Behind a steel enclosure door, a ladder frame carries 50 kg of light equipment, and this part is one vertical length of it, four to a door and 12,000 a year. Measured from the part's middle, cross rails 25 mm wide and 15 mm deep close both ends at 500 mm, each with an equipment hole at 512.5 mm on the same line, and the part has to continue that row of 4.5 mm holes at 25 mm pitch. Two M6 studs stand 162.5 mm above and below the middle, perhaps 1 mm out of place, each with a 14 mm collar to rest on, 11 mm of thread beyond it and a nut with a 14.2 mm flange; the part takes 150 N, a quarter of the 600 N the frame is sized for, in the dry space inside the door's gasket, which begins 29.5 mm outboard of the holes.

The part is a straight rail with holes, so it is sawn from galvanised 25 x 15 x 1.5 mm tube and drilled, with no tooling. Equipment that hangs off its front wall bends the rail by its weight, and twists it when the door is swung and stopped. A closed tube resists both, and its 15 mm depth matches the cross rails.

It is 1,000 mm long, to fit between the rails. Forty positions at 25 mm pitch begin 12.5 mm from each end, so the step to the hole in the cross rail is again 25 mm. Thirty-eight of them are 4.5 mm equipment holes.

The other two serve the studs. The rear wall has 9 mm holes, which let a 6 mm stud stand 1.5 mm out of place. The front wall has 17 mm holes there, so the 14.2 mm nut and its socket can pass. The nut then clamps only the rear wall against the collar and can't crush the tube. The thread ends 2.5 mm short of the front wall.

The part in OpenSCAD (millimetres):

```openscad
// Upright, drawn lying down: its height runs along x from its middle, and its rear wall stands on z = 0.

$fn = 96;

PITCH = 25;
FRAME_H = 41 * PITCH;
TUBE_W = 25;
TUBE_H = 15;
TUBE_WALL = 1.5;
TUBE_R = 2.5;
RAIL_HOLE = 4.5;
STUD_HOLE = 9;
SOCKET_HOLE = 17;
UPRIGHT_LENGTH = FRAME_H - TUBE_W;
UPRIGHT_HOLES = 40;
UPRIGHT_STUDS = [-162.5, 162.5];

eps = 0.01;

function rail_holes(holes, studs) = [
    for (n = [0 : holes - 1])
        let (x = PITCH * (n - (holes - 1) / 2))
        if ([for (s = studs) if (s == x) s] == []) x
];

module rounded_rectangle(w, h, r) {
    offset(r = r)
        square([w - 2 * r, h - 2 * r], center = true);
}

// Tube with a row of holes for equipment. Its nuts sit inside, on the wall that lies on the studs.
module rail(length, holes, studs) {
    difference() {
        rotate([90, 0, 90])
            linear_extrude(length, center = true)
                translate([0, TUBE_H / 2])
                    difference() {
                        rounded_rectangle(TUBE_W, TUBE_H, TUBE_R);
                        rounded_rectangle(TUBE_W - 2 * TUBE_WALL, TUBE_H - 2 * TUBE_WALL, TUBE_R - TUBE_WALL);
                    }

        for (x = rail_holes(holes, studs))
            translate([x, 0, TUBE_H - TUBE_WALL - eps])
                cylinder(d = RAIL_HOLE, h = TUBE_WALL + 2 * eps);

        for (x = studs) {
            translate([x, 0, -eps])
                cylinder(d = STUD_HOLE, h = TUBE_H + 2 * eps);
            translate([x, 0, TUBE_H - TUBE_WALL - eps])
                cylinder(d = SOCKET_HOLE, h = TUBE_WALL + 2 * eps);
        }
    }
}

rail(UPRIGHT_LENGTH, UPRIGHT_HOLES, UPRIGHT_STUDS);
```
